Each of a climbing robot's 18 leg joints has a flat potentiometer on its outside. It needs a hood that holds it down and protects it from knocks and fingers. With two robots a year, that makes 36 hoods.

The potentiometer is 12 mm wide, 13.5 long and 2.1 thick. It lies in a recess, so 1.35 mm of it stands out. Its axis is 6 mm from the nose, whose two corners are bevelled by 2.5 mm. Three pins leave the other end and must stay free for soldered wires.

The joint's 4 mm shaft end passes through the hollow rotor and stands 0.4 mm above the case. It turns, and mustn't be touched.

- The hood lands on a face of at least 13.5 × 16 mm, except at the hips, where the face ends 1 mm short of the potentiometer's nose. At the elbows the face's corners are cut back, by no more than a 4 mm radius. There are no holes for fasteners.
- The hood mustn't push the potentiometer off centre, because the shaft places it.
- It must come off when a sensor is changed.

With no holes to use, the hood is glued on with hot-melt, which alcohol releases. The potentiometer itself places it: the hollow follows the case's flanks with 0.2 mm to spare and its nose bevels with 0.28 mm. The shaft can therefore centre the sensor before the glue sets.

The outline is 13.5 × 16 mm with 4 mm corners, which stays within the landing face except at the hips, where the nose end overhangs by 1 mm. That leaves side walls of 1.8 mm. Both ends of the hollow are open, so the pins and their wires come out freely.

The hollow is 1.35 mm deep under a 1 mm roof, for a total height of 2.35 mm. A 5.5 × 7.5 mm window in the roof clears the turning shaft end, which stays 0.6 mm below the hood's top. Corners of 4 mm and a 1.2 mm rounded upper edge leave little for wires to catch on.

Resin printing suits so small a shape. It is printed on its outer face with the hollow upward.

The part in build123d (millimetres):

```python
"""Sensor cover. The low, rounded hood over a potentiometer, whose flanks and bevels place it. The joint's shaft end centres the potentiometer before the two are glued."""

from build123d import *

GLUE_GAP = 0.1  # the hollow leaves twice this beside each of the potentiometer's flanks
POT_W, POT_T, POT_NOSE, POT_TAIL = 12, 2.1, 6, 7.5
POT_CORNER = 2.5  # the two bevels beside its nose
POT_SINK = 0.75  # it lies this deep in its recess, which keeps it from turning
COVER_W, COVER_ROOF, COVER_R, COVER_EDGE = 16, 1, 4, 1.2
COVER_H = POT_T - POT_SINK + COVER_ROOF
COVER_WINDOW_L, COVER_WINDOW_W = 7.5, 5.5


def pot_outline(gap=0.0, longer=0.0):
    """A potentiometer seen along its axis, its pins toward +x; longer draws out that end."""
    with BuildSketch() as outline:
        with Locations((-POT_NOSE - gap, 0)):
            Rectangle(POT_NOSE + POT_TAIL + 2 * gap + longer, POT_W + 2 * gap, align=(Align.MIN, Align.CENTER))
        chamfer(outline.vertices().group_by(Axis.X)[0], POT_CORNER)
    return outline.sketch


def cover_outline():
    """It ends with the potentiometer's nose and tail."""
    with BuildSketch() as outline, Locations((-POT_NOSE, 0)):
        RectangleRounded(POT_NOSE + POT_TAIL, COVER_W, COVER_R, align=(Align.MIN, Align.CENTER))
    return outline.sketch


with BuildPart() as cover:
    extrude(cover_outline(), amount=COVER_H)
    fillet(cover.edges().group_by(Axis.Z)[-1], COVER_EDGE)
    extrude(pot_outline(2 * GLUE_GAP), amount=POT_T - POT_SINK, mode=Mode.SUBTRACT)
    with BuildSketch():
        RectangleRounded(COVER_WINDOW_W, COVER_WINDOW_L, 1)
    extrude(amount=COVER_H, mode=Mode.SUBTRACT)

result = cover.part
```
